For a toy blaster we want a fat, futuristic barrel, about 20 mm thick, though the dart in it is slim. Datum: front face of the blaster's body, x forward along the dart.

- The body is two half shells that close round the barrel. Front wall from −1.6 to 0 with a 19.1 mm hole; a rib with the same hole from −9 to −7.8.
- Behind the front wall, at each side, ribs 11 to 12.2 mm from the axis leave a gap 6.1 mm high.
- In front of the face, at the same two sides, the body's screw lugs come within 10.3 mm of the axis, as far as x 6.7. At one side there is also a rail, 11.4 mm from the axis, as far as x 19.
- Dart: shaft 4.4 mm, tapered to 2.2 mm over the last 2.5 mm at its rear end. Its soft tip is 10 mm thick and starts at x 50 when loaded. The child may push it 1 mm further, and then it must stop.
- The child loads the dart from the front, and its end must find a 4.7 mm hole at x −28.
- The barrel must not turn, slide in or come off under a 70 N pull.

Yearly need: 100,000.

A solid barrel round a 4.4 mm dart would have walls almost 8 mm thick, which sink and cool slowly. So I mould a hollow ABS shell, mostly 1.5 to 2.5 mm thick, and lead the dart on four thin ribs. They leave 5.8 mm between them at the rear and 4.8 mm at the front, and the muzzle's hole is 4.7 mm. That keeps the dart straight enough for its tapered end to find the hole.

The bore only narrows toward the muzzle, and the ribs only thicken, so a single core draws out to the rear.

The muzzle ends at x 49. The dart's tip meets it after 1 mm, as asked.

Two lugs behind the body's front wall hold the barrel. They are 6 mm high and fill the gaps between the ribs, so it can't turn. At 70 N each carries 35 N at about 1.8 mm, which gives some 25 MPa. In front of the wall the barrel grows from 19 to 20 mm, and this step keeps it from being pushed in. A small sight and two grooves are for looks.

The part in build123d (millimetres):

```python
"""Barrel. The front face of the blaster's body lies at x = 80 here; the lugs point to +y and -y, and the sight to +y."""

import math
from functools import cache
from typing import NamedTuple
from build123d import *

DRAFT = 1.2
SUBTRACT = Mode.SUBTRACT


class Side(NamedTuple):
    """One side of a parting plane: u and v lie in the plane, and the mould opens along w."""

    u: Vector
    v: Vector
    w: Vector
    origin: Vector = Vector()

    def at(self, u, v, w=0.0):
        return self.origin + self.u * u + self.v * v + self.w * w


X, Y, Z = Vector(1, 0, 0), Vector(0, 1, 0), Vector(0, 0, 1)
OUTER = Side(Y, Z, X)
UP, DOWN = Side(X, Y, Z), Side(X, Y, -Z)


def tan(angle):
    return math.tan(math.radians(angle))


def flipped(points):
    return [(-p[0], *p[1:]) for p in reversed(points)]


def oblong(u0, u1, v0, v1, r=0):
    return [(u0, v0, r), (u1, v0, r), (u1, v1, r), (u0, v1, r)]


def inset(outline, by):
    """The outline, moved inward all round."""
    spots = [Vector(*p[:2]) for p in outline]
    hand = math.copysign(1, sum(a.cross(b).Z for a, b in zip(spots, spots[1:] + spots[:1])))
    out = []
    for k, p in enumerate(outline):
        a, b = (spots[k] - spots[k - 1]).normalized(), (spots[(k + 1) % len(spots)] - spots[k]).normalized()
        moved = spots[k] + Z.cross(a + b) * (hand * by / (1 + a.dot(b)))
        radius = p[2] if len(p) > 2 else 0
        out.append((moved.X, moved.Y, radius and max(radius - math.copysign(1, hand * a.cross(b).Z) * by, 0.2)))
    return out


def contour(side, outline, w):
    spots, corners, edges = [side.at(*p[:2], w) for p in outline], [], []
    for k, p in enumerate(outline):
        a, b = (spots[k - 1] - spots[k]).normalized(), (spots[(k + 1) % len(spots)] - spots[k]).normalized()
        half, radius = math.acos(max(a.dot(b), -1)) / 2, p[2] if len(p) > 2 else 0
        leg, sag = radius / math.tan(half), radius / math.sin(half) - radius
        corners.append((spots[k] + a * leg, spots[k] + (a + b) * (sag / 2 / math.cos(half)), spots[k] + b * leg))
    for this, after in zip(corners, corners[1:] + corners[:1]):
        if (this[0] - this[2]).length > 1e-6:
            edges.append(Edge.make_three_point_arc(*this))
        if (this[2] - after[0]).length > 1e-6:
            edges.append(Edge.make_line(this[2], after[0]))
    return Wire(edges)


def block(side, outline, *levels):
    """An outline extruded through levels (w, inset) or (w, another outline): drafts, bevels and steps."""
    return Solid.make_loft([contour(side, how if isinstance(how, list) else inset(outline, how), w) for w, how in levels], ruled=True)


def pad(side, outline, start, end, draft=DRAFT):
    """An extrusion that has its size at start, and narrows by the draft toward end."""
    return block(side, outline, (start, 0), (end, abs(end - start) * tan(draft)))


def pin(side, at, *levels):
    """A round boss or hole through levels (w, diameter)."""
    return sleeve(side, at, levels, [(levels[0][0], 0), (levels[-1][0], 0)])


def sleeve(side, at, outside, bore):
    """A hollow boss, through levels (w, diameter) of its outside and its bore."""
    spots = [side.at(at[0] + d / 2, at[1], w) for w, d in (*outside, *reversed(bore))]
    return Solid.revolve(Face(Wire.make_polygon(spots)), 360, Axis(side.at(*at[:2]), side.w))


def handed(outline, hand):
    return outline if hand > 0 else flipped(outline)


def crosswise(side):
    """The same side, with u and v changed over."""
    return Side(side.v, side.u, side.w, side.origin)


def one(builder):
    (solid,) = builder.part.solids()
    return solid


DART_D = 4.4
BARREL = (70.6, 19), (80.1, 19), (80.3, 20), (100, 20), (100.5, 21.2), (104, 21.2), (105.5, 16.8), (124, 16.3), (125, 13.4), (128.5, 13), (129, 7)
BARREL_BORE = (BARREL[0][0], 16), (99, 15.4), (104, 13), (122, 12.4), (126.5, DART_D + 0.3), (129, DART_D + 0.3)
BARREL_FLANGE, BARREL_FLANGE_HALF = oblong(76.6, 78.25, -13, 13), 3
FLUTE_T, FLUTE_BORE = (1.1, 2), (DART_D + 1.4, DART_D + 0.4)  # ribs in the barrel lead the dart: rear and front
BARREL_SIGHT = [(90, 8), (90, 12.3), (93, 12.3), (94, 13.3), (102, 13.3), (104, 8)]


def barrel_bore(grow=0.0):
    return pin(OUTER, (0, 0), *((x, d + grow) for x, d in BARREL_BORE))


@cache
def make_barrel():
    ends = BARREL_BORE[0][0], BARREL_BORE[-2][0]
    with BuildPart() as hollow:
        add(barrel_bore())
        for side in OUTER, crosswise(OUTER):
            add([block(side, None, *((x, handed(oblong(d / 2, 10, -t / 2, t / 2), hand)) for x, t, d in zip(ends, FLUTE_T, FLUTE_BORE))) for hand in (1, -1)], mode=SUBTRACT)
    with BuildPart() as barrel:
        add(pin(OUTER, (0, 0), *BARREL))
        for side in UP, DOWN:
            add([pad(side, BARREL_FLANGE, 0, BARREL_FLANGE_HALF), pad(side, BARREL_SIGHT, 0, 2)])
            add(pad(side, oblong(110, 120, -0.7, 0.7), 10, 7.6, 2), mode=SUBTRACT)
        add(hollow, mode=SUBTRACT)
    return one(barrel)


result = make_barrel()
```
